- This cap passes a finger's push through the roof of a toy quadcopter to a small switch on the circuit board.
- Datum, mm: centre of the switch plunger's top, z up, tail toward +y.
- Switch: plunger 3.5 across, travel 0.25, force 1.6 N. Its body is 6 x 6 with its top at z = -1.5, and its terminals leave on the ±x sides.
- Roof: a round hole of 6.1 on the axis. The outer surface is at about z = 2.1 there and the underside at about 1.2. Both fall toward the tail at about 12 degrees.
- The cap should look flush, keep its slope in line with the roof's, and not fall out when the aircraft is upside down.
- It is set on the switch before the roof goes on. 200,000 a year.

A sloping face only looks right if the cap can't turn. Two skirts, 3 mm wide, therefore reach down past the switch's top on the two sides without terminals, with 0.15 mm of play. They fit just as well a quarter or a half turn round, as the switch is square and they end above its terminals. A cap set a half turn wrong stands over 1 mm proud of the roof at the tail side, and one set a quarter turn wrong slopes sideways. So it must go on with the low edge of its face toward the tail, and be looked at once the roof is on.

The cap is about 5.5 mm across, which leaves roughly 0.3 mm round it in the hole. Its face is cut at 12 degrees and ends at z = 2.2 on the axis. A collar 6.9 mm across is wider than the hole and holds the cap in, so it needs no fastening. The collar's top is at z = 0.05, clear of the roof even on the low tail side. Its foot is 0.5 mm above the switch's body, twice the travel.

A 3.7 mm pocket centres the cap on the plunger, and a narrower core above it thins the crown to 1.2 mm against sink marks. It is moulded in ABS, parted under the collar.

The part in CadQuery (millimetres):

```python
"""Power button. Origin on the plunger's top. Its face follows the slope of the roof."""

import math
import cadquery as cq

DRAFT = 0.6
BOARD_T = 0.8
BOARD_Z = 19
BOARD_TOP = BOARD_Z + BOARD_T
BUTTON_D = 5.5
BUTTON_TOP = 27
BUTTON_COLLAR = (-1, 0.05)
SWITCH_W = 6
SWITCH_H = 5
PLUNGER_D = 3.5


def rise(height, angle=DRAFT):
    return abs(height) * math.tan(math.radians(angle))


def block(x0, x1, y0, y1, z0, z1):
    """A box with these sizes."""
    return cq.Workplane(origin=(x0, y0, z0)).box(x1 - x0, y1 - y0, z1 - z0, centered=False)


def turned(points):
    """An outline of (radius, z) revolved about z."""
    return cq.Workplane("XZ").polyline(points).close().revolve(360, (0, 0, 0), (0, 1, 0))


def post(radius, z0, z1, draft=DRAFT):
    """A round post with this radius at z0, narrowing toward z1."""
    return turned([(0, z0), (radius, z0), (radius - rise(z1 - z0, draft), z1), (0, z1)])


top, slope, (low, high), side = BUTTON_TOP - BOARD_TOP - SWITCH_H, 12, BUTTON_COLLAR, SWITCH_W / 2 + 0.15
above = block(-5, 5, -5, 5, 0, 5).rotate((0, 0, 0), (1, 0, 0), -slope).translate((0, 0, top))
bore = turned([(0, low), (PLUNGER_D / 2 + 0.3, low), (PLUNGER_D / 2 + 0.1, low + 0.3), (PLUNGER_D / 2 + 0.1, 0), (1.2, 0), (1.2, top - 1.2), (0, top - 1.2)])

result = (
    post(BUTTON_D / 2 + 0.03, low, top + 1)
    .cut(above)
    .faces(">Z").edges().fillet(0.3)
    .union(post(BUTTON_D / 2 + 0.7, low, high))  # the collar keeps it under the roof
    .union(block(-1.5, 1.5, -side - 1.05, side + 1.05, low - 1.3, high))  # two skirts clock it on the switch's body
    .cut(block(-2, 2, -side, side, low - 2, low))
    .cut(bore)
)
```
